Please design the support for a small plunger valve that a lifting link presses just before it reaches its lowest position.

Datum: the midpoint between the valve's two screws, on its mounting face. The valve body is 46 × 20 × 30 mm, with M4 × 30 screws crossing its 20 mm thickness, 15 mm either side of the datum. A steel cheek 8 mm thick lies parallel, 70 mm away. It has two slots, also 15 mm either side, for M8 × 25 screws with 1.6 mm washers. The slots allow 3 mm of setting up or down.

At its lowest the link's underside passes 25 mm above the screws' line, and nothing may touch it but the plunger. The only load is the plunger's return spring. The valve switches after 2 mm, so its place must not wander. Oil mist, indoors. One per arm, 20 a year.

The part bridges 70 mm between valve and cheek and takes threads from both ends. Strength hardly matters; a fixed position does. A solid block of 6061-T6, sawn from 50 × 20 mm flat bar to 70 mm and tapped at both ends, is stiff and needs no welding or bending.

- **Valve end.** Two M4 threads, 14 mm deep. The screws reach 10 mm in.
- **Cheek end.** Two M8 threads, 20 mm deep. Past the washer and the cheek, the screws reach 15.4 mm in, nearly two diameters, which suits aluminium.
- **Height 20 mm.** This leaves 6 mm of metal beside each M8 thread, and 15 mm under the link, or 12 with the block set 3 mm higher.
- **Length 50 mm.** It backs the whole 46 mm valve body.

Both pairs of threads share one spacing, so the block can be marked out once. Bare aluminium stands up to oil mist.

CAD program (CadQuery, mm):

```python
"""Bottom valve block. Holds the bottom valve under the lower link; z runs from the valve to the far cheek."""

import math
import cadquery as cq

PITCH = {4: 0.7, 5: 0.8, 6: 1, 8: 1.25, 10: 1.5, 12: 1.75, 16: 2, 20: 2.5}
CORE = {4: 3.3, 5: 4.2, 6: 5, 8: 6.8, 10: 8.5, 12: 10.2}
CHEEK_Y = 90
BOTTOM_Y = 10
BOTTOM_SCREW = 15
BOTTOM_WIDE = 20
BOTTOM_BLOCK = (50, 20, CHEEK_Y - BOTTOM_Y - BOTTOM_WIDE / 2)


def half_section(*corners):
    """Half the section of a round piece about z, through corners (diameter, z)."""
    return cq.Workplane("XZ").polyline([(d / 2, z) for d, z in corners]).close()


def drilled_depth(d, depth):
    return depth + math.ceil(3 * PITCH[d])


def tapped(d, depth):
    """A blind tapped hole down from z = 0, with its core hole and the drill's point."""
    end = drilled_depth(d, depth)
    return half_section(
        (0, 0), (d, 0), (d, -depth), (CORE[d], -depth), (CORE[d], -end), (0, -end - 0.3 * CORE[d])
    ).revolve(360, (0, 0, 0), (0, 1, 0))


wide, high, long = BOTTOM_BLOCK
piece = cq.Workplane("XY").box(wide, high, long, centered=(True, True, False))
for s in (-1, 1):
    piece = piece.cut(tapped(4, 14).rotate((0, 0, 0), (1, 0, 0), 180).translate((s * BOTTOM_SCREW, 0, 0)))
    piece = piece.cut(tapped(8, 20).translate((s * BOTTOM_SCREW, 0, long)))

result = piece
```
